A camera mast stands across the open top of a robot's tub, and this is its base. One per robot, 200 a year.

Datum: the mast's axis at the underside of this part; x along the robot, y across.
- Above: an aluminium tube, 50 along x by 80 along y, joined for good.
- Below: the tub's two lips, from y ±125 to ±152, each with M6 threads at y 140 and x -37, 0 and 37. A 3 mm tray lies between and gives no support inside the lips.
- Load: 200 N in any direction, 657 above the underside.
- This part may add no more than 5 mm of sway at that height.
- Room along x: 54 each way, up to neighbouring electronics.
- The robot works outdoors; this part stands under its covers, out of the rain, but in outside air that fans draw through filters, so at times damp.

The mast needs a stiff bridge from lip to lip that can be welded to an aluminium tube. I cut it by laser from 5052 plate, which welds well and stands damp air unpainted: 100 × 304, the full span over both lips, with six 6.6 holes.

Sway along the robot sets the thickness. The push gives 200 × 0.657 = 131 N m, and the plate has to twist to pass it on, half to each side over the 100 mm between tube and screws. At 12 mm thick it turns by about 0.005 rad, which is 3 mm at the top. Ten millimetres would already give more than 5.

Strength is no issue. A sideways push bends the plate at the tube's edge with 131 / 0.28 × 0.1 = 47 N m, or 20 MPa, low enough for metal softened by the weld.

The part in build123d (millimetres):

```python
"""Core foot."""

from build123d import *

TUB_LIP = 152
TUB_SCREW_Y = 140
FOOT_SCREW_X = (-12, 25, 62)
CORE_X = 25
FOOT_T = 12
CLEAR = {3: 3.4, 4: 4.5, 5: 5.5, 6: 6.6, 8: 9}
SUNK = (Align.CENTER, Align.CENTER, Align.MAX)


def drilled(places, d, depth):
    with Locations(*places):
        Cylinder(d / 2, depth, align=SUNK, mode=Mode.SUBTRACT)


FOOT_SCREWS = [(x, side * TUB_SCREW_Y) for x in FOOT_SCREW_X for side in (-1, 1)]

with BuildPart() as foot:
    with BuildSketch():
        RectangleRounded(100, 2 * TUB_LIP, 8)
    extrude(amount=FOOT_T)
    drilled([Pos(x - CORE_X, y, FOOT_T) for x, y in FOOT_SCREWS], CLEAR[6], FOOT_T)

result = foot.part
```
